Behind the calf of a wearable ankle device, a cross-piece hands a 190 N downward pull, acting 74 mm behind the ankle axis, to a strut on each side. It is bonded inside a thin plastic cuff that at this height is 61 mm out on the lateral side, 68.5 mm on the medial side and 62 mm behind, with corners of 50.5 mm radius; the foam between cuff and leg is 7.5 mm thick. The struts lie at y -4.5 to 12.5 (y forward, z up from the axis) and overlap it from z 277 to 301 with tongues 2 mm thick, which begin at a shoulder at z 274 with a root radius of 3 mm, each held by two M3 screws, and it also takes a clutch's M5 sleeve nut of 6.2 mm barrel at the middle of the back, z 322, where the cuff leans in 13°, a buckle's M4 screw on the lateral side at (-34, 297) and a 5.2 mm nut barrel on the medial side at (2, 296); 20 a year.

Each end carries about 95 N from a line 69 mm behind its strut, which is 6.6 N m. A strip 4 mm thick and 12 mm high has 96 mm³ against that, so it sees about 68 MPa in bending, which leaves 7075-T6 room for the twist that comes on top.

At this volume a laser-cut strip with large rolled bends is cheaper than milling a hoop from plate. It has one bend at each corner of the calf and one where the lug leans in with the cuff. The lug is 14.5 mm wide at the clutch's nut, and a smaller tab rises at the lateral corner for the buckle's screw.

The ends widen from 12 to 24 mm in height, reach across the struts' full width and are rebated to 2 mm, so that strut and yoke together are no thicker than either alone. M3 threads in the laps hold the joint along with the glue. Rebates and holes are cut after bending, as the bends' scatter would otherwise throw them off the struts.

The part in build123d (millimetres):

```python
"""Yoke."""

import math
from build123d import *

DRAFT_ANGLE = 1.5  # the cuff slides off the mould it is formed on
DRAFT = math.tan(math.radians(DRAFT_ANGLE))
LEG_EASE = 12  # each turn of a contour is blended over twice this height
HINGE_HALF = 51.5
LATERAL = [(0, HINGE_HALF), (46, HINGE_HALF), (74, 49), (128, 57.5), (182, 58.5), (235, 61), (314, 61), (340, 54)]  # z, half width
MEDIAL = [(0, HINGE_HALF), (46, HINGE_HALF), (85, 50), (135, 50), (185, 58.5), (235, 68.5), (312, 68.5), (340, 58)]
WIDTHS = {-1: LATERAL, 1: MEDIAL}
CALF_BACK = [(0, 62), (308, 62), (351, 52)]  # its top leans in, and so tilts the clutch into the cord's line
CALF_FRONT, CALF_CORNER = 21, 0.39  # the corners' radius as a share of the width
BAND_TOP = 332
TRIM_REACH = 95
TRUSS_THICK, TRUSS_GLUE = 4, 0.2  # an elastic glue, which lets the thin cuff follow the metal
TRUSS_IN = TRUSS_THICK + TRUSS_GLUE
STRUT_REAR, STRUT_FRONT, STRUT_BOTTOM, STRUT_TOP = -4.5, 12.5, 14, 301
YOKE_LAP = (274, 2)
LAP_ROOT = 3
LAP_SCREWS = [(0, 281), (8, 288)]
LAP_THREAD = 3
YOKE_LOW, YOKE_HIGH, YOKE_FILLET, YOKE_ROOT = 283, 295, 3.5, 2
MOUNT_TAB, BUCKLE_TAB = 13, 11
SHIN_SCREWS = [(2, 208), (2, 296)]  # y, z on the medial side
M4_CLEAR = 4.5
MOUNT_HEIGHT = 322
BUCKLE_AT, BUCKLE_RISE = (-34, 297), 31
SLEEVES = {4: (5.2, 10, 1.2), 5: (6.2, 12, 1.4)}  # sleeve nuts by thread: barrel, flange, flange's thickness
SLEEVE_HOLES = {size: barrel + 0.2 for size, (barrel, _, _) in SLEEVES.items()}
SIDES = (-1, 1)


def contour(rows, at, ease):
    """The value of a table of straight runs whose corners are blended over twice ease."""
    slopes = [(b[1] - a[1]) / (b[0] - a[0]) for a, b in zip(rows, rows[1:])]
    value = rows[0][1] + slopes[0] * (at - rows[0][0])
    for (corner, _), before, after in zip(rows[1:], slopes, slopes[1:]):
        past = at - corner
        value += (after - before) * (max(past, 0) if abs(past) >= ease else (past + ease) ** 2 / (4 * ease))
    return value


def calf_corner(side, z):
    """Centre and radius of the round between one side of the cuff and its back."""
    radius = CALF_CORNER * (contour(LATERAL, z, LEG_EASE) + contour(MEDIAL, z, LEG_EASE))
    y = radius - contour(CALF_BACK, z, LEG_EASE)
    return Vector(side * ((contour(WIDTHS[side], z, LEG_EASE) - radius) * math.hypot(1, DRAFT) + DRAFT * y), y, z), radius


def calf(z, turn):
    """The inside of the cuff: a straight side from turn -30 to 0, a round corner, and a flat back whose middle is at 90."""
    side, turn = (1, turn) if turn < 90 else (-1, 180 - turn)
    centre, radius = calf_corner(side, z)
    arc, flat = radius * math.radians(90 - DRAFT_ANGLE), abs(centre.X - calf_corner(-side, z)[0].X) / 2
    run = max(turn, 0) / 90 * (arc + flat)
    rim = centre + Vector(side * radius, 0).rotate(Axis.Z, -side * (DRAFT_ANGLE + math.degrees(min(run, arc) / radius)))
    return rim + Vector(side * DRAFT, 1) * (CALF_FRONT - rim.Y) * max(-turn, 0) / 30 - Vector(side * max(run - arc, 0), 0)


def outward(surface, level, turn):
    up, around = surface(level + 0.01, turn) - surface(level - 0.01, turn), surface(level, turn + 0.01) - surface(level, turn - 0.01)
    return up.normalized().cross(around.normalized()).normalized()


def rounded(corners):
    """A face from corners given as x, y and radius."""
    face = Face(Wire.make_polygon([c[:2] for c in corners]))
    for x, y, radius in corners:
        if radius:
            face = face.fillet_2d(radius, [face.vertices().sort_by_distance((x, y, 0))[0]])
    return face if face.normal_at().Z > 0 else -face


def turn_at(surface, level, side, value, axis=1):
    """Where a section passes a given y (or x) on one side."""
    low, high = (-40, 90) if (side > 0) == (surface is calf) else (220, 90)
    if axis == 0:
        low, high = 0, 180
    rising = tuple(surface(level, high))[axis] > tuple(surface(level, low))[axis]
    for _ in range(30):
        middle = (low + high) / 2
        low, high = (middle, high) if (tuple(surface(level, middle))[axis] < value) == rising else (low, middle)
    return low


def seat(surface, z, turn, grown=0.0, toward=(0, 0, 1)):
    """The plane that touches the cuff from outside; its y points as near as it can to toward."""
    normal = outward(surface, z, turn)
    return Plane(surface(z, turn) + normal * grown, x_dir=Vector(toward).cross(normal), z_dir=normal)


def drill(planes, diameter, start, end):
    """Cuts a hole along each plane's normal, between two heights."""
    planes = planes if isinstance(planes, list) else [planes]
    add([Solid.make_cylinder(diameter / 2, end - start, plane.offset(start)) for plane in planes], mode=Mode.SUBTRACT)


def within(faces, room):
    """One side of a bent sheet: what lies of these faces in the room."""
    return Shell([kept for face in faces if (inside := face & room) for kept in inside.faces()])


def mount_seat(grown=0.0):
    return seat(calf, MOUNT_HEIGHT, turn_at(calf, MOUNT_HEIGHT, 0, 0, axis=0), grown)


def buckle_seat(grown=0.0):
    level = seat(calf, BUCKLE_AT[1], turn_at(calf, BUCKLE_AT[1], -1, BUCKLE_AT[0]), grown)
    return Plane(level.location * Rot(Z=BUCKLE_RISE - 90))


def shin_seats(grown=0.0):
    return [seat(calf, z, turn_at(calf, z, 1, y), grown) for y, z in SHIN_SCREWS]


def wall_place(side):
    """Turns x to look out through the lateral wall (-1), the back (0) or the medial wall (1)."""
    return Rot(Z=-90 + side * (90 - DRAFT_ANGLE))


def wall_path(side):
    """A wall's inner face, with x outward, as straight runs and bends in turn."""
    rows, low, high = (WIDTHS[side], STRUT_BOTTOM, STRUT_TOP) if side else (CALF_BACK, YOKE_LOW, MOUNT_HEIGHT + MOUNT_TAB)
    corners = [Vector(x, 0, z) for z, x in ((low, contour(rows, low, 0)), *(row for row in rows if low < row[0] < high), (high, contour(rows, high, 0)))]
    edges, start = [], corners[0]
    for before, corner, after in zip(corners, corners[1:], corners[2:]):
        into, out = (corner - before).normalized(), (after - corner).normalized()
        reach = 2 * LEG_EASE / (into.Z + out.Z)
        edges += [Edge.make_line(start, corner - into * reach), Edge.make_tangent_arc(corner - into * reach, into, corner + out * reach)]
        start = corner + out * reach
    return [*edges, Edge.make_line(start, corners[-1])]


def inset(edge, depth):
    """A run of a wall's path, moved toward the leg."""
    points = [edge @ share + (edge % share).rotate(Axis.Y, -90) * depth for share in (0, 0.5, 1)]
    return Edge.make_three_point_arc(*points) if edge.geom_type == GeomType.CIRCLE else Edge.make_line(points[0], points[2])


def wall_end(wall, side):
    """Where, along a wall, the corner on that side begins."""
    return (wall_place(wall).inverse() * Pos(calf_corner(side, YOKE_LOW)[0])).position.Y


def wall_seat(side, y, z):
    """On a strut's outer face, y along its wall."""
    at = (wall_place(side) * Pos(contour(WIDTHS[side], z, LEG_EASE), side * y, z)).position
    return seat(calf, z, turn_at(calf, z, side, at.Y), -TRUSS_GLUE)


def lap_seats(side):
    return [wall_seat(side, *at) for at in LAP_SCREWS]


def tab_outline(wide, hole, left, right, root):
    """A length of the yoke, with a tab that rises round a hole from the two ends of its root."""
    half, top = wide / 2, hole + wide / 2
    return rounded([(left, YOKE_LOW, 0), (right, YOKE_LOW, 0), (right, YOKE_HIGH, 0), (root[1], YOKE_HIGH, YOKE_FILLET), (half, top, half - 1),
                    (-half, top, half - 1), (root[0], YOKE_HIGH, YOKE_FILLET), (left, YOKE_HIGH, 0)])


def buckle_tab_outline():
    return tab_outline(BUCKLE_TAB, BUCKLE_AT[1], -BUCKLE_TAB - 2, BUCKLE_TAB + 2, (2 - BUCKLE_TAB, BUCKLE_TAB - 2))


def yoke_outline(side):
    """The yoke's flat back with the clutch's lug (0), or one of its ends, which widen into their laps."""
    if not side:
        left, right = (wall_end(0, end) for end in SIDES)
        return tab_outline(MOUNT_TAB, MOUNT_HEIGHT, left, right, (-MOUNT_TAB / 2, right - YOKE_FILLET))
    rear, front, end, low = side * STRUT_REAR, side * STRUT_FRONT, wall_end(side, side), YOKE_LAP[0] + LAP_ROOT
    neck = end + side * YOKE_FILLET / 2
    return rounded([(end, YOKE_LOW, 0), (neck, YOKE_LOW, YOKE_FILLET), (rear, low, YOKE_FILLET), (front, low, YOKE_FILLET), (front, STRUT_TOP, YOKE_FILLET),
                    (rear, STRUT_TOP, YOKE_FILLET), (neck, YOKE_HIGH, YOKE_FILLET), (end, YOKE_HIGH, 0)])


def yoke_rebate(side):
    """Seen from above, where a strut laps over the yoke's end."""
    x, rear = contour(WIDTHS[side], YOKE_LOW, 0) - TRUSS_GLUE - YOKE_LAP[1], side * (STRUT_REAR - YOKE_ROOT)
    return rounded([(x, rear, YOKE_ROOT), (TRIM_REACH, rear, 0), (TRIM_REACH, side * CALF_FRONT, 0), (x, side * CALF_FRONT, 0)])


def yoke_wall(side):
    room = Solid.extrude(Plane.YZ * yoke_outline(side), (TRIM_REACH, 0, 0))
    runs = [Face.extrude(Pos(Y=CALF_FRONT) * inset(edge, TRUSS_GLUE), (0, -2 * CALF_FRONT, 0)) for edge in wall_path(side)]
    with BuildPart() as wall:
        add(Solid.thicken(within(runs, room), TRUSS_THICK))
        if side:
            extrude(yoke_rebate(side), amount=BAND_TOP, dir=(0, 0, 1), mode=Mode.SUBTRACT)
    return wall_place(side) * wall.part


def yoke_corner(side, high):
    centre, radius = calf_corner(side, YOKE_LOW)
    section = Plane.XZ * Pos(radius - TRUSS_IN) * Face(Wire.make_polygon([(0, 0), (TRUSS_THICK, 0), (TRUSS_THICK, high - YOKE_LOW), (0, high - YOKE_LOW)]))
    return Pos(centre) * wall_place(min(side, 0)) * Solid.revolve(section, 90 - DRAFT_ANGLE, Axis.Z)


def buckle_tab_plane():
    """Upright, through the lateral corner's axis, looking at the buckle."""
    centre = calf_corner(-1, YOKE_LOW)[0]
    out = buckle_seat().origin - centre
    return Plane((centre.X, centre.Y, 0), x_dir=(-out.Y, out.X, 0), z_dir=(out.X, out.Y, 0))


def yoke_holes():
    return [(mount_seat(), SLEEVE_HOLES[5]), (buckle_seat(), M4_CLEAR), (shin_seats()[1], SLEEVE_HOLES[4])]


with BuildPart() as yoke:
    add(yoke_corner(-1, BAND_TOP))
    extrude(buckle_tab_plane() * buckle_tab_outline(), amount=TRIM_REACH, mode=Mode.INTERSECT)
    add([yoke_corner(side, YOKE_HIGH) for side in SIDES])
    add([yoke_wall(side) for side in (-1, 0, 1)])
    for plane, diameter in yoke_holes():
        drill(plane, diameter, -TRUSS_IN - 2, 2)
    drill(lap_seats(-1) + lap_seats(1), LAP_THREAD, -TRUSS_IN, 0)

result = yoke.part
```
